A drone's folding propeller needs a hub between the motor and its two blades. Datum: motor axis, z = 0 at the motor's top face.

- The motor has four M3 threads on a 20 mm circle and a 9.96 mm shaft head, 16 mm high, for centring.
- Blade pivots: 24.5 mm either side of the axis. Blade roots are 15 mm wide and 3.8 mm thick; with two 1 mm nylon washers and a wave washer, 0.7 mm high as fitted, each stack is 6.5 mm high.
- A 2 mm cap plate closes the stacks from above and holds the upper ends of the pivot screws.
- Pivot screws: 4.98 mm shoulder, then 5 mm of M4 thread. The shoulder reaches 1.5 mm below the stack.
- Each blade pulls outward with 600 N at 5,100 rpm. Thrust is 45 N and torque 1.25 N m for the pair.
- Both blades must fold back over the drone's arm.
- Outdoors; 60 a year.

At 5,100 rpm the blades' pull outweighs every other load, and an off-centre hub would shake the arm. I mill it from 6061-T6, with centre bore, pivot seats and threads all made from above in one clamping.

A 10 mm bore fits the shaft head with 0.04 mm of clearance. Four 3.4 mm holes let long screws clamp cap and hub to the motor together.

The bar under the blades is 7 mm thick: 1.5 mm for the pivot's shoulder and 5.5 mm for its thread. The shoulder is held in both hub and cap. The hub's share is about 335 N, which on 1.5 × 5 mm gives 45 MPa.

A central block rises 6.5 mm above the bar, exactly the fitted height of the blade stack, so the cap clamps on metal and only the wave washer presses on the blades, which can still turn. The block is cut to 23 mm between flats, which leaves 5.5 mm between it and the round end of each root.

The part in FreeCAD (millimetres):

```python
"""Propeller hub."""

import math
import FreeCAD as App
import Part
from FreeCAD import Vector

M3_CLEAR = 3.4
BLADE_PIN_R = 24.5
PROP_SCREW_R = 10
PROP_BORE = 10
HUB_BAR_T = 7
HUB_END_R = 7.5
HUB_MID_R = 14
HUB_BLOCK_W = 23
ROOT_T = 3.8
WASHER_T = 1
BLADE_PIN_D = 5
PIVOT_SEAT = 1.5
WAVE_FITTED = 0.7
BLADE_GAP = ROOT_T + 2 * WASHER_T + WAVE_FITTED


def polar(radius, angle):
    return radius * math.cos(math.radians(angle)), radius * math.sin(math.radians(angle))


def diagonal(radius):
    return [polar(radius, angle) for angle in (45, 135, 225, 315)]


def drill(d, depth, x, y, top):
    """A hole from the given place, down its z axis."""
    return Part.makeCylinder(d / 2, depth, Vector(x, y, top - depth))


def arc(*points):
    return Part.Arc(*[Vector(x, y, 0) for x, y in points]).toShape()


def line(*points):
    return Part.LineSegment(*[Vector(x, y, 0) for x, y in points]).toShape()


def prop_bar():
    lean = math.degrees(math.asin((HUB_MID_R - HUB_END_R) / BLADE_PIN_R))
    (x0, y0), (x1, y1) = polar(HUB_MID_R, lean), polar(HUB_END_R, lean)
    y1 += BLADE_PIN_R
    edges = []
    for s in (1, -1):
        edges += [
            arc((s * x0, -s * y0), (s * HUB_MID_R, 0), (s * x0, s * y0)),
            line((s * x0, s * y0), (s * x1, s * y1)),
            arc((s * x1, s * y1), (0, s * (BLADE_PIN_R + HUB_END_R)), (-s * x1, s * y1)),
            line((-s * x1, s * y1), (-s * x0, s * y0)),
        ]
    return Part.Face(Part.Wire(edges))


def prop_block():
    r = HUB_MID_R - 0.5
    y = HUB_BLOCK_W / 2
    x = math.sqrt(r**2 - y**2)
    edges = []
    for s in (1, -1):
        edges += [
            arc((s * x, -s * y), (s * r, 0), (s * x, s * y)),
            line((s * x, s * y), (-s * x, s * y)),
        ]
    return Part.Face(Part.Wire(edges))


bar = prop_bar().extrude(Vector(0, 0, HUB_BAR_T))
block = prop_block().extrude(Vector(0, 0, HUB_BAR_T + BLADE_GAP))
part = bar.fuse(block).removeSplitter()

top = HUB_BAR_T + BLADE_GAP
part = part.cut(drill(PROP_BORE, top, 0, 0, top))
for x, y in diagonal(PROP_SCREW_R):
    part = part.cut(drill(M3_CLEAR, top, x, y, top))
for y in (BLADE_PIN_R, -BLADE_PIN_R):
    part = part.cut(drill(4, HUB_BAR_T, 0, y, HUB_BAR_T))
    part = part.cut(drill(BLADE_PIN_D, PIVOT_SEAT, 0, y, HUB_BAR_T))

result = part
Part.show(result)
```
